Battery cages and speed controllers on our drone are bolted to a sheet-metal collar, with a printed nylon junction block in between. The nylon must not carry the bolts' clamp load, or it creeps and they loosen. This part takes that load past it.

Each M5 bolt is tightened to 3.5 N m. From the collar's outer face to the back of the cage is 13 mm, all of it nylon. The nylon can be bored up to 10 mm round the bolt. Collar and cage are 5052-H32 sheet, 1 and 1.5 mm thick, with 5.3 mm holes. The part is dropped into the block before liquid resin is poured beside it, and a lid is then pressed down over its end. It sees damp, dust and vibration. Eight go into an aircraft: 192 a year.

At 3.5 N m an M5 bolt pulls about 3.5 kN, and all of it has to pass through this sleeve. I turn it from 6061-T6, drill it and part it off; nothing more is needed.

The length is 13 mm, the full distance from collar to cage. With block and lid no higher than that, the nylon is held but not squeezed.

With 8 mm outside and the bolt's 5.3 mm clearance inside, the section is 28 mm². That gives 124 MPa along the sleeve, and 150 MPa at the end with the chamfer, under the yield of the sleeve and of the 5052 sheets it bears on. A 7 mm sleeve would leave only 16 mm² and 213 MPa, too much for the sheets. The 8 mm size also stays well within the 10 mm allowed and leaves more nylon round the bolt.

One end has a 0.2 mm chamfer outside, which leads the sleeve into the block.

The part in build123d (millimetres):

```python
"""Station sleeve."""

from build123d import *

HOLE = {3: 3.4, 4: 4.3, 5: 5.3}  # clearance holes
SLEEVE_D = {4: 6, 5: 8}  # sleeves for M4 and M5
SACK_R = 208
COLLAR_T = 1
COLLAR_R = SACK_R + COLLAR_T
BLOCK_FRONT = COLLAR_R + 13  # over its lid
STATION_SLEEVE_LENGTH = BLOCK_FRONT - COLLAR_R
BUSH_CHAMFER = 0.2

with BuildPart() as sleeve:
    with BuildSketch():
        Circle(SLEEVE_D[5] / 2)
        Circle(HOLE[5] / 2, mode=Mode.SUBTRACT)
    extrude(amount=STATION_SLEEVE_LENGTH)
    chamfer(sleeve.faces().sort_by(Axis.Z)[-1].outer_wire().edges(), BUSH_CHAMFER)

result = sleeve.part
```
